- Pumps the water in one of a boat's two jets. Seen from astern it turns clockwise and pushes the boat forward.
- Speed 6,500 rpm; 11.5 l/s and 91 N wanted from no more than 0.9 N m. If something jams, the motor gives 1.3 N m.
- Datum: shaft axis; z forward from the face of the aft washer.
- Duct bore: 61.5 mm.
- Shaft: 6 mm, with a shoulder at z 22. A cross pin, 2 × 14 mm, sits at z 18.5.
- Clamping: an M6 locknut on a 12 mm washer aft pulls with 2.1 kN. Forward, a support washer 6 × 12 × 1.2 mm lies against the shoulder.
- Hubs ahead and behind are 27 mm across. They end at z 23 and z −1.5.
- Salt water, sand, weed.
- 150 a year.

The flow sets the pitch. Between a 27 mm hub and the 61.5 mm bore, 11.5 l/s pass at 4.8 m/s. A pitch of 58 mm at 6,500 rpm would advance 6.3 m/s, which leaves about a quarter for slip.

I turn the blank from 6061 and mill three right-handed blades, then anodise it. A casting tool doesn't pay at 150 a year. Each blade wraps about 90°, so from the end they don't overlap and a cutter reaches them from both sides.

The blades run out to 60 mm, with 0.75 mm of clearance. They are 2.2 mm thick along the axis, with fillets of 2.2 mm at the root. At about 30 N per blade the root sees about 20 MPa.

The hub is 27 mm across, flush with its neighbours, and 22 mm long. A slot across its front takes the pin. A recess 13 mm wide and 1.2 deep holds the support washer, which spreads the nut's pull: about 30 MPa on the aluminium.

The model, in CadQuery:

```python
"""Port impeller."""

import cadquery as cq

HUB_R = 13.5
IMPELLER_R, HUB_LENGTH, BLADES, BLADE_PITCH, BLADE_WRAP, BLADE_THICK, BLADE_ROOT_R = 30, 22, 3, 58, 90, 2.2, 2.2
BLADE_AFT, BLADE_FORE = 3.5, 18.5
PIN_SLOT = (17, 2.2, 4.8)
THRUST_WASHER, THRUST_SEAT_D = (6, 12, 1.2), 13  # support washer DIN 988 between the shaft's shoulder and the hub
THRUST_SEAT_Z = HUB_LENGTH - THRUST_WASHER[2]

IMPELLER_OUT = [(HUB_R - 0.5, 0), (HUB_R, 0.5), (HUB_R, HUB_LENGTH - 0.5), (HUB_R - 0.5, HUB_LENGTH)]
IMPELLER_IN = [(THRUST_SEAT_D / 2, HUB_LENGTH), (THRUST_SEAT_D / 2, THRUST_SEAT_Z), (3, THRUST_SEAT_Z), (3, 0)]


def blade_z(angle):
    """The middle of a blade, this many degrees from its centre line."""
    return (BLADE_AFT + BLADE_FORE) / 2 + BLADE_PITCH * angle / 360


def make_port_impeller():
    """Three right-handed blades; the turned faces bevel their edges."""
    thick, start = BLADE_THICK / 2, blade_z(-BLADE_WRAP / 2)
    root = HUB_R - 0.05
    path = cq.Wire.makeHelix(BLADE_PITCH, BLADE_PITCH * BLADE_WRAP / 360, HUB_R, center=cq.Vector(0, 0, start))
    blade = (
        cq.Workplane("XZ", origin=(0, 0, start))
        .moveTo(HUB_R - 1, -thick - 4)
        .lineTo(root, -thick - 4)
        .lineTo(root, -thick - BLADE_ROOT_R)
        .tangentArcPoint((BLADE_ROOT_R, BLADE_ROOT_R))
        .lineTo(IMPELLER_R + 1, -thick)
        .lineTo(IMPELLER_R + 1, thick)
        .lineTo(root + BLADE_ROOT_R, thick)
        .tangentArcPoint((-BLADE_ROOT_R, BLADE_ROOT_R))
        .lineTo(root, thick + 4)
        .lineTo(HUB_R - 1, thick + 4)
        .close()
        .sweep(path, isFrenet=True)
    )
    turned = cq.Workplane("XY", origin=(0, 0, BLADE_AFT)).circle(IMPELLER_R).extrude(BLADE_FORE - BLADE_AFT)
    blade = blade.intersect(turned)

    impeller = (
        cq.Workplane("XZ")
        .polyline([*IMPELLER_OUT, *IMPELLER_IN])
        .close()
        .revolve(360, (0, 0, 0), (0, 1, 0))
    )
    for k in range(BLADES):
        impeller = impeller.union(blade.rotate((0, 0, 0), (0, 0, 1), -BLADE_WRAP / 2 + k * 360 / BLADES))

    slot = cq.Workplane("XY", origin=(0, 0, HUB_LENGTH)).slot2D(*PIN_SLOT[:2]).extrude(-PIN_SLOT[2])
    return impeller.cut(slot)


result = make_port_impeller()
```
